A spindle on the hinge axis moves both eyepieces of a binocular when the focus wheel turns. Positions are from the wheel's mid-plane, toward the eyes, at infinity focus.

- The wheel's nut has a 10 mm three-start thread, 2 pitch, 6 lead, from -0.5 to 8.5. Its front face at -0.5 is a stop.
- A fixed pin with a 10 mm bore reaches from 9 to 26.4.
- Two bridge arms ride on the spindle: the right one, with a 10.2 round hole, from 35.2 to 38; the left one, with a 10.2 x 8.2 slot, from 38.3 to 41.4. Washers 0.3 thick lie in front of each.
- A cap with an M6 screw seats on the spindle's end at 41.2 and presses the arms forward with 140 N.

Travel is 2.5 mm forward and 5.5 back, with firm stops. Forcing the wheel gives 0.6 N m and about 350 N endwise. 50,000 a year.

The spindle must slide without rotating while the nut turns on its thread. It is turned from 6061 bar and black anodised, which gives a light part with a hard skin against the brass nut.

The thread runs from -6 to 11.5. The nut needs -6 to 11 over the whole travel, so all 9 mm stay engaged at both ends. A 2.5 mm relief follows for the tool, then a 9.96 shank that the pin's bore guides.

A collar of 16 diameter does two jobs. Its front face, at 28.9, meets the pin after 2.5 mm and stops forward travel. Its back face, at 34.9, is the seat on which the arms are pressed. Behind it two flats, 8 apart, fit the left arm's slot and keep the spindle from turning.

The tip is drilled for an M4 screw, 10 deep. Its washer meets the nut after 5.5 mm and is the other stop. The back end takes the cap's M6.

The part in build123d (millimetres):

```python
"""Spindle. Two flats in the left arm keep it from turning. Z runs toward the eyes, with the wheel's mid-plane at Z = 31."""

from math import radians, tan
from build123d import *

UP = (Align.CENTER, Align.CENTER, Align.MIN)
DOWN = (Align.CENTER, Align.CENTER, Align.MAX)
FIT = 0.04
CENTRE = 31
EYE_FACE = 7.3
WASHER_T = 0.5
PIN_HEAD = 1.5
NOSE_END = 22
SPRING_FITTED = 0.7
PIN_SEAT = EYE_FACE - WASHER_T - SPRING_FITTED
CAP_H = 4
THRUST = NOSE_END + WASHER_T
NUT_THREAD = (30.5, 2 * CENTRE - THRUST)
SPINDLE_D, SPINDLE_THREAD_END, RELIEF = 10, 42.5, 2.5
PITCH, STARTS, GROOVE_DEPTH, GROOVE_TIP, GROOVE_ANGLE = 2, 3, 0.8, 0.8, 30  # quick thread of the focus drive
LEAD, CREST_PLAY = PITCH * STARTS, 0.1
FOCUS_IN, FOCUS_OUT = 2.5, 5.5  # travel from infinity
SPINDLE_TIP, COLLAR = NUT_THREAD[0] - FOCUS_OUT, 2 * CENTRE - PIN_SEAT + PIN_HEAD + FOCUS_IN
COLLAR_D = 16
FLATS = 8
STOP_SCREW_D = 4
STOP_SCREW_DEPTH = 10
RIGHT_EYE = (66.2, 69)
BRIDGE_WASHER_T = 0.3
COLLAR_END, SPINDLE_END, BRIDGE_SCREW_D, BRIDGE_SCREW_L = RIGHT_EYE[0] - BRIDGE_WASHER_T, 72.2, 6, 10


def profile(*points):
    """Half section of a round piece, from (radius, z) corners."""
    with BuildSketch(Plane.XZ) as half:
        with BuildLine():
            Polyline(*points, close=True)
        make_face()
    return half.sketch


def steps(*rows):
    """Corners of a stepped shaft or bore, from (diameter, from, to) rows."""
    return [(d / 2, z) for d, *ends in rows for z in ends]


def cut_quick_thread(d, start, end, inside=False):
    """Cuts the stub trapezoidal grooves; on the X axis those of a screw lie at whole pitches, those of a nut between."""
    root, rise = (d / 2 + CREST_PLAY, -1) if inside else (d / 2 - GROOVE_DEPTH, 1)
    tip, mouth = GROOVE_TIP / 2, GROOVE_TIP / 2 + tan(radians(GROOVE_ANGLE / 2))
    with BuildPart() as turn:
        with BuildLine():
            Helix(LEAD, LEAD, root)
        sweep(profile((root, -tip), (root + rise, -mouth), (root + rise, mouth), (root, tip)), is_frenet=True)
    for k in range(int((start - LEAD) // PITCH) - 1, int(end // PITCH) + 2):
        add(Pos(Z=(k + inside / 2) * PITCH) * turn.part, mode=Mode.SUBTRACT)


shank = SPINDLE_THREAD_END + RELIEF
with BuildPart() as spindle:
    with Locations((0, 0, SPINDLE_TIP)):
        Cylinder((SPINDLE_D - FIT) / 2, SPINDLE_THREAD_END - SPINDLE_TIP, align=UP)
    cut_quick_thread(SPINDLE_D, SPINDLE_TIP, SPINDLE_THREAD_END)
    revolve(profile(*steps((SPINDLE_D - 2 * GROOVE_DEPTH - 0.1, SPINDLE_THREAD_END, shank), (SPINDLE_D - FIT, shank, COLLAR), (COLLAR_D, COLLAR, COLLAR_END),
                           (SPINDLE_D, COLLAR_END, SPINDLE_END), (0, SPINDLE_END, SPINDLE_THREAD_END))))
    with Locations((0, 0, RIGHT_EYE[1] + 0.1)), GridLocations(1, FLATS + 2, 1, 2):
        Box(SPINDLE_D, 2, CAP_H, align=UP, mode=Mode.SUBTRACT)
    with Locations((0, 0, SPINDLE_END)):
        Cylinder(BRIDGE_SCREW_D / 2, BRIDGE_SCREW_L + 3, align=DOWN, mode=Mode.SUBTRACT)
    with Locations((0, 0, SPINDLE_TIP)):
        Cylinder(STOP_SCREW_D / 2, STOP_SCREW_DEPTH, align=UP, mode=Mode.SUBTRACT)

result = spindle.part
```
